The tailstock of a coil winder slides along two rails and is bolted down where it's needed. This is its base. Positions count from its middle, at the rails' tops.

1. The rails' T-slots are 18 mm wide and 510 mm apart; the rails' outer faces are 570 mm apart. M16 bolts with T-nuts clamp the base. With the tailstock right back, the rails end 175 mm behind the base's middle.
2. In each slot runs a guide key 18 mm wide and 160 mm long, held from below by two M6 screws 100 mm apart.
3. A box column, 220 mm along the rails and 140 mm across, is joined to it for good in the middle, with a gusset at each side. The closed column must be vented.
4. The work presses down with 9.9 kN, 417 mm ahead. Separately, it pushes back with 3 kN, 840 mm up.
5. A turning coil may hang close to the rails: from 407 mm ahead with the tailstock's quill right out, and from 307 mm ahead with its 100 mm stroke drawn in.
6. 40 a year.

Tipping sets the length. With a foot of 390 mm and bolts 145 mm either side of the middle, each pair of bolts works 340 mm from the far edge. With the tailstock right back, the rails stop 20 mm short of the rear edge, which leaves the front pair 320 mm. The 3 kN push makes 2.5 kN m, or 3.9 kN a bolt; the 9.9 kN load makes 3.2 kN a bolt. Both are light for M16. The front edge stays at least 112 mm behind the coil.

The bolts stand well clear of the column and its gussets, where a key reaches them. The width of 570 mm covers both rails fully and doesn't stick out.

S235 plate welds to the column, and 20 mm leaves enough for the keys' 4 mm seats and blind M6 threads. A 20 mm hole in the middle vents the column.

The blank is laser-cut with stock. Sole, key seats and bolt holes are machined only after welding and stress relief, because welding would pull them out of line.

CAD program (OpenSCAD, mm):

```openscad
// Tailstock foot.

$fn = 96;

EDGE_BREAK = 0.3;  // on the outline, which a hand meets
BED_W = 570;
SIDE_Y = BED_W / 2;
RAIL_W = 60;
RAIL_Y = SIDE_Y - RAIL_W / 2;
SLOT_W = 18;
FOOT_L = 390;
FOOT_T = 20;
FOOT_BOLT_DX = 145;
FOOT_BOLTS = [for (s = [-1, 1], t = [-1, 1]) [s * FOOT_BOLT_DX, t * RAIL_Y]];
FOOT_R = 2;
GUIDE_KEY_L = 160;
GUIDE_KEY_SUNK = 4;
GUIDE_KEY_SCREW_DX = 50;
GUIDE_KEY_THREAD_L = 10;
VENT_D = 20;

M6_PITCH = 1;
M16_CLEARANCE = 17.5;

eps = 0.01;


// A blind thread going up from z = 0, its core hole two pitches deeper.
module tap_blind(m, pitch, depth) {
    translate([0, 0, -eps]) {
        cylinder(d = m, h = depth + eps);
        cylinder(d = m - pitch, h = depth + 2 * pitch + eps);
    }
}

module rounded(w, h, r) {
    offset(r = r)
        square([w - 2 * r, h - 2 * r], center = true);
}

module slot(length, width) {
    hull()
        for (s = [-1, 1])
            translate([s * (length - width) / 2, 0])
                circle(d = width);
}

// A rounded plate with its outline chamfered on both sides.
module plate(w, h, t, r, c) {
    hull() {
        linear_extrude(t)
            rounded(w - 2 * c, h - 2 * c, r - c);
        translate([0, 0, c])
            linear_extrude(t - 2 * c)
                rounded(w, h, r);
    }
}

module tailstock_foot() {
    difference() {
        plate(FOOT_L, BED_W, FOOT_T, FOOT_R, EDGE_BREAK);

        for (p = FOOT_BOLTS)
            translate([p[0], p[1], -eps])
                cylinder(d = M16_CLEARANCE, h = FOOT_T + 2 * eps);

        // vents the column
        translate([0, 0, -eps])
            cylinder(d = VENT_D, h = FOOT_T + 2 * eps);

        for (t = [-1, 1])
            translate([0, t * RAIL_Y, 0]) {
                translate([0, 0, -eps])
                    linear_extrude(GUIDE_KEY_SUNK + eps)
                        slot(GUIDE_KEY_L, SLOT_W);
                for (s = [-1, 1])
                    translate([s * GUIDE_KEY_SCREW_DX, 0, GUIDE_KEY_SUNK])
                        tap_blind(6, M6_PITCH, GUIDE_KEY_THREAD_L);
            }
    }
}

tailstock_foot();
```
